Cooling air enters and leaves our furnace through the brick wall, and this brick lets it pass. Radii count from the furnace's axis, heights from the brick's underside.

Twelve bricks make a course, with 2 mm mortar joints between them. The bed above starts at 136. Fibre lining begins at radius 635, and the heating ribbon reaches out to 517. A stainless air pipe, 95 mm outside, comes in radially through the fibre on the brick's middle line, 68 up, and ends at radius 600. The pipe must be free to grow: by up to 1.3 mm in diameter at 750 °C.

About 50 kg of brickwork stands on the brick. We need 120 a year.

Light firebrick insulates, stands 750 °C and can be sawn and cored, so this special brick starts as the same sort of sawn sector as any wall brick and gets one hole.

It spans 30° less half a joint at each side, from radius 520 to 635. That is 115 mm of wall, with 3 mm left in front for the ribbon.

The hole is 97 mm, right through at mid-height. It leaves 2 mm on the pipe's diameter, more than the 1.3 mm growth, so the hot pipe can't split the brick. The pipe reaches 35 mm into it and keeps the blast off the fibre behind.

Above and below the hole 19.5 mm remain. The load goes down beside it: at the narrow inner face about 170 mm of width is left, and over 115 mm of depth 500 N makes only 0.03 MPa.

CAD program (CadQuery, mm):

```python
"""Air brick."""

import math
import cadquery as cq

BRICK_IN = 520
BRICK_OUT = 635
BRICKS, BRICK_JOINT = 12, 2  # of mortar, in the upright joints and in the beds
BRICK_A = 360 / BRICKS
TALL_BRICK = 136
LINER_HOLE = 97


def sin(degrees):
    return math.sin(math.radians(degrees))


def cos(degrees):
    return math.cos(math.radians(degrees))


def polar(r, azimuth):
    return (r * cos(azimuth), r * sin(azimuth))


def sector(inner, outer, angle, joint=0):
    """A part of a ring about +x, less half a joint at each side."""
    a_in = angle / 2 - math.degrees(math.asin(joint / 2 / inner))
    a_out = angle / 2 - math.degrees(math.asin(joint / 2 / outer))
    return (
        cq.Workplane("XY")
        .moveTo(*polar(inner, -a_in))
        .lineTo(*polar(outer, -a_out))
        .threePointArc((outer, 0), polar(outer, a_out))
        .lineTo(*polar(inner, a_in))
        .threePointArc((inner, 0), polar(inner, -a_in))
        .close()
    )


def lining_block(inner, outer, height, holes=(), angle=BRICK_A, joint=BRICK_JOINT):
    """holes: (height, diameter) of radial holes through its middle."""
    block = sector(inner, outer, angle, joint).extrude(height)
    for z, d in holes:
        block = block.cut(cq.Workplane("YZ", origin=(0, 0, z)).circle(d / 2).extrude(2 * outer))
    return block


holes = [(TALL_BRICK / 2, LINER_HOLE)]

result = lining_block(BRICK_IN, BRICK_OUT, TALL_BRICK, holes)
```
